- Keeps rain out between a console's aluminium panel and the plastic ledge it is screwed to.
- Datum: the panel's centre, y away from the operator.
- Panel: 222.5 x 140.5, corner radius 14.5, 2 mm thick, held by only four small screws on 196 x 114.
- Ledge: its opening is 214 x 128 with 26 mm corners, centred at y = 2. Round each screw it widens into a pad 14 mm across.
- On each pad a stop, 6 mm across and 1 mm high, carries the panel. The gap all round is therefore 1 mm.
- The panel must not bow noticeably between its screws.
- It must survive being taken off for repair. 200 a year.

With only four screws, spaced up to 196 mm apart, a solid rubber ring would lift the panel between them. A soft foam seals at low force, so I use closed-cell foam, which also doesn't soak up water.

It is 1.5 mm thick. The stops set a 1 mm gap, so at the screws it is squeezed by a third however hard they are driven.

Midway along the long sides, four screws alone wouldn't hold that squeeze. Even a soft closed-cell foam pushes back with about 0.03 N/mm² at that squeeze. On the two long sides together, 12.5 mm of width, that is 0.375 N per mm of length. Over 196 mm such a steady load would bow a plain aluminium panel, 140.5 x 2 mm in section, by 1.1 mm. The foam slackens as the panel rises, so it would settle about 0.4 mm up. That would leave 0.1 mm of squeeze, or 7%, which I don't trust to keep rain out, and the holes for the controls weaken the panel further.

So the ring is drawn for three more screws, at (0, -57) and (±42, 63), where they clear the controls. I ask the panel's designer for a 3.3 mm hole at each. I ask the ledge's designer for the same pad and stop as at the other four, with a blind screw hole 2.3 mm across and 8.5 mm deep from the stop's top, in a boss under the ledge. The ring depends on both: on four screws it would miss its need.

No span along the long sides is then over 98 mm, half of 196, and the same load bows a span half as long by a sixteenth, 0.07 mm. The operator's side has two thirds of the foam on its half of the panel, which makes it 0.09 mm there. That leaves 0.41 mm of squeeze, or 27%. If the holes for the controls doubled the bow, 0.32 mm, or 21%, would still be left.

The outline equals the panel's, and the inside follows the ledge, so all of the ledge's width seals. That is 4.25 mm at the sides and far edge, and 8.25 mm on the operator's side. Round each screw the ring widens with the pad, and a 6.5 mm hole lets the stop through to the panel.

It is laser-cut from sheet in one piece, so there is no joint to leak, and no cutting die has to be kept for 200 a year.

The model, in build123d:

```python
"""Panel gasket."""

from build123d import *

TUB_SIZE = (226, 144)
TUB_R = 16
GUARD_WALL = 3.5
BOSS_GRID = (196, 114)
MIDDLE_SCREWS = [(0, -57), (-42, 63), (42, 63)]  # keep the foam from bowing the panel along its long sides
GASKET_T = 1.5
GASKET_STOP = 6
LEDGE_PAD = 14
PANEL_SIZE, PANEL_R = [v - GUARD_WALL for v in TUB_SIZE], TUB_R - 1.5
LEDGE_OPENING, LEDGE_OPENING_Y = (214, 128, 26), 2
BOTH = (1, -1)


def grid(size, centre=(0, 0)):
    return [(centre[0] + i * size[0] / 2, centre[1] + j * size[1] / 2) for i in BOTH for j in BOTH]


def ledge_opening():
    with BuildSketch() as opening:
        with Locations((0, LEDGE_OPENING_Y)):
            RectangleRounded(*LEDGE_OPENING)
        with Locations(*grid(BOSS_GRID), *MIDDLE_SCREWS):
            Circle(LEDGE_PAD / 2, mode=Mode.SUBTRACT)
    return opening.sketch


with BuildPart() as gasket:
    with BuildSketch():
        RectangleRounded(*PANEL_SIZE, PANEL_R)
        add(ledge_opening(), mode=Mode.SUBTRACT)
        with Locations(*grid(BOSS_GRID), *MIDDLE_SCREWS):
            Circle(GASKET_STOP / 2 + 0.25, mode=Mode.SUBTRACT)
    extrude(amount=GASKET_T)

result = gasket.part
```
